This is the foot of a robot arm, between a table and the upper base, 172 mm above it. All places are from the first axis, which is vertical. Above, it centres in a 150 mm bore and meets eight M6 threads on a 168 mm circle, with two 6 mm dowels on the same circle, front and rear, midway between screws; the screws are 25 mm long. The outline there is an egg, 216 mm wide, reaching 100 mm forward and 128 back. A drive 135 mm across hangs 76 mm down into it. Below, eight M8 threads lie under the 12 mm table, at (±106, ±60) and (±60, ±106) round a point 16 mm to the rear, for screws 30 mm long. Two 6 mm dowels stand in the table 240 mm apart, before and behind that point; the table is free over 285 mm. Power and bus sockets, M24 x 1.5 and M16 x 1.5, go in the right side as seen from the front, 72 and 104 mm up. It carries up to 800 Nm of tilting and 800 Nm of twist, the peaks of the arm's first two drives, sealed against drips. We need 120 a year.

A hollow egg with a wide foot suits a sand casting in A356 round a single core, open below. At 120 a year a die would be too dear. The two end faces, the upper opening and the screws' seat inside are turned; the holes follow.

The walls are 9 mm. The twist shears them by only about 1.3 MPa, so casting and threads decide: a flat pad on the right side gives the sockets 11 mm of metal. On top, a 14 mm inner flange takes the M6 screws from below, where a driver reaches them through the open foot. Its 140 mm opening lets the drive through, and a 3 mm high pilot centres the upper base. Liquid gasket on both end faces and on the sockets' threads keeps drips out.

The foot is 266 mm across, set 16 mm to the rear. The tilting moment pulls an M8 bolt with about 4 x 800 / (8 x 0.244) = 1640 N. The heads sit in counterbores over 7 mm of metal, level with the foot's highest part. The foot's dowel holes have 0.06 mm of play, because pins 240 mm apart never match exactly.

The part in FreeCAD (millimetres):

```python
"""Lower base. Z is the first axis (J1), 0 at its joint line, 315 mm over the table; X points forward, Y to the right as seen from the front."""

import math
import FreeCAD as App
import Part
from FreeCAD import Vector

BASE_HEIGHT = 315  # mounting face to the J1 joint line
SLIP = 0.04  # off a pilot
PIN_SLIP = 0.02  # on the hole that takes a dowel's free end
WIDE_PIN_SLIP, WIDE_PIN_SPAN = 0.06, 100  # the same, where the dowels stand further apart than this
CLEARANCE = {2: 2.4, 3: 3.4, 4: 4.5, 5: 5.5, 6: 6.6, 8: 9, 10: 11}
HEAD = {2: 3.8, 3: 5.5, 4: 7, 5: 8.5, 6: 10, 8: 13, 10: 16}  # ISO 4762
DRILL_POINT = 140
DOWEL = (6, 16)
CAST_STOCK, CAST_FILLET = 2.5, 4
BARREL = (100, -128, 108, -20)  # x at the front and the back, half width, x of the widest line
BASE_SEAM = 143
BASE_WALL = 9
BASE_JOIN = (140, 150, 168)  # opening, pilot, screw circle
BASE_JOIN_T, BASE_JOIN_SCREW, BASE_JOIN_SCREWS = 14, (6, 25), 8
FOOT_D, FOOT_X, FOOT_T, FOOT_RISE = 266, -16, 11, 4
FOOT_BOLTS = [(a * x, b * y) for x, y in ((106, 60), (60, 106)) for a in (1, -1) for b in (1, -1)]
FOOT_BOLT, FOOT_BOLT_SEAT = (8, 30), 7
FOOT_DOWEL_SPAN = 240  # blind, from below
SOCKETS = ((24, 1.5, 72), (16, 1.5, 104))  # power and bus: thread, pitch, height over the table
SOCKET_PAD = (36, 110)  # diameter, distance from the middle plane


def drilled(places, d, wall, seat=()):
    """Like holes. Each place lies on the face, its Z pointing out of the work."""
    tool = Part.makeCylinder(d / 2, wall + 2, Vector(0, 0, -wall - 1))
    if seat:  # counterbore: diameter, depth
        tool = tool.fuse(Part.makeCylinder(seat[0] / 2, seat[1] + 1, Vector(0, 0, -seat[1])))
    return [tool.transformed(place.toMatrix()) for place in places]


def pin_slip(span):
    return WIDE_PIN_SLIP if span > WIDE_PIN_SPAN else PIN_SLIP


def dowelled(places, dowel, play=0):
    """Blind holes for half a dowel."""
    r, depth = (dowel[0] + play) / 2, dowel[1] / 2 + 1
    point = r / math.tan(math.radians(DRILL_POINT / 2))
    tool = Part.makeCylinder(r, depth + 1, Vector(0, 0, -depth))
    tool = tool.fuse(Part.makeCone(0, r, point, Vector(0, 0, -depth - point)))
    return [tool.transformed(place.toMatrix()) for place in places]


DOWN = App.Rotation(Vector(1, 0, 0), 180)


def circle_of(d, count, z, facing=1, first=None):
    """Places on a bolt circle, the first half a pitch from X."""
    first = 180 / count if first is None else first
    place = App.Placement(Vector(d / 2, 0, z), DOWN if facing < 0 else App.Rotation())
    return [App.Placement(Vector(), App.Rotation(Vector(0, 0, 1), first + k * 360 / count)) * place for k in range(count)]


def section(front, back, half, mid, z):
    """An egg-shaped face from front to back, widest at mid: two half ellipses."""
    points = []
    for k in range(32):
        c, s = math.cos(k * math.pi / 16), math.sin(k * math.pi / 16)
        x = mid + (front - mid if c > 0 else mid - back) * c
        points.append(Vector(x, half * s, z))
    curve = Part.BSplineCurve()
    curve.interpolate(Points=points, PeriodicFlag=True, Parameters=[float(k) for k in range(33)])
    return Part.Face(Part.Wire([curve.toShape()]))


def barrel(start, end, wall=0):
    front, back, half, mid = BARREL
    return section(front - wall, back + wall, half - wall, mid, -start).extrude(Vector(0, 0, start - end))


def edges_at(shape, z):
    return [e for e in shape.Edges if abs(e.CenterOfMass.z - z) < 0.01]


def base_dowel_places(way=1):
    return circle_of(BASE_JOIN[2], 2, -BASE_SEAM, way, first=0)


def foot_bolt_places(z):
    return [App.Placement(Vector(FOOT_X + x, y, z), App.Rotation()) for x, y in FOOT_BOLTS]


def socket_places():
    """On the right side of the barrel, as seen from the front."""
    outward = App.Rotation(Vector(0, 0, 1), Vector(0, 1, 0))
    return [App.Placement(Vector(BARREL[3], SOCKET_PAD[1], height - BASE_HEIGHT), outward) for _, _, height in SOCKETS]


def lower_base_holes():
    flange_top = FOOT_T + FOOT_RISE
    foot = App.Placement(Vector(FOOT_X, 0, 0), App.Rotation())
    holes = drilled(circle_of(BASE_JOIN[2], BASE_JOIN_SCREWS, -BASE_SEAM), CLEARANCE[BASE_JOIN_SCREW[0]], BASE_JOIN_T)
    holes += drilled(foot_bolt_places(flange_top - BASE_HEIGHT), CLEARANCE[FOOT_BOLT[0]], flange_top,
                     seat=(HEAD[FOOT_BOLT[0]] + 1, flange_top - FOOT_BOLT_SEAT))
    holes += dowelled(base_dowel_places(), DOWEL)
    holes += dowelled([foot * place for place in circle_of(FOOT_DOWEL_SPAN, 2, -BASE_HEIGHT, -1, first=0)],
                      DOWEL, pin_slip(FOOT_DOWEL_SPAN))
    for place, (m, _, _) in zip(socket_places(), SOCKETS):
        holes += drilled([place], m, BASE_WALL + 4)
    return holes


def socket_slot(y, r):
    x = BARREL[3]
    low, high = (height - BASE_HEIGHT for _, _, height in SOCKETS)
    return Part.Wire([
        Part.Arc(Vector(x + r, y, high), Vector(x, y, high + r), Vector(x - r, y, high)).toShape(),
        Part.LineSegment(Vector(x - r, y, high), Vector(x - r, y, low)).toShape(),
        Part.Arc(Vector(x - r, y, low), Vector(x, y, low - r), Vector(x + r, y, low)).toShape(),
        Part.LineSegment(Vector(x + r, y, low), Vector(x + r, y, high)).toShape(),
    ])


def lower_base_body():
    bottom = -BASE_HEIGHT
    foot = Part.makeCylinder(FOOT_D / 2, FOOT_T, Vector(FOOT_X, 0, bottom))
    foot = foot.fuse(Part.makeCone(FOOT_D / 2, (FOOT_D - 64) / 2, FOOT_RISE, Vector(FOOT_X, 0, bottom + FOOT_T)))
    foot = foot.makeFillet(3, edges_at(foot, bottom + FOOT_T))
    r, y = SOCKET_PAD[0] / 2, SOCKET_PAD[1]
    pad = Part.makeLoft([socket_slot(y, r), socket_slot(y - 8, r + 8 * math.tan(math.radians(3)))], True, True)
    return barrel(BASE_SEAM, BASE_HEIGHT - 2).fuse(foot).fuse(pad).removeSplitter()


def lower_base_bay():
    top = BASE_SEAM + BASE_JOIN_T + CAST_STOCK
    room = barrel(top, BASE_HEIGHT + 1, BASE_WALL)
    return room.makeFillet(CAST_FILLET, edges_at(room, -top))


opening, pilot, screws = BASE_JOIN
under = BASE_SEAM + BASE_JOIN_T
spigot = Part.makeCylinder((pilot - SLIP) / 2, 3, Vector(0, 0, -BASE_SEAM))
spigot = spigot.makeChamfer(0.5, edges_at(spigot, 3 - BASE_SEAM))
base = lower_base_body().fuse(spigot).removeSplitter()
base = base.cut(lower_base_bay())
base = base.cut(Part.makeCylinder((screws + 12) / 2, 8, Vector(0, 0, -under - 8)))
base = base.cut(Part.makeCylinder(opening / 2, under, Vector(0, 0, -under)))
base = base.cut(lower_base_holes())

result = base.removeSplitter()
Part.show(result)
```
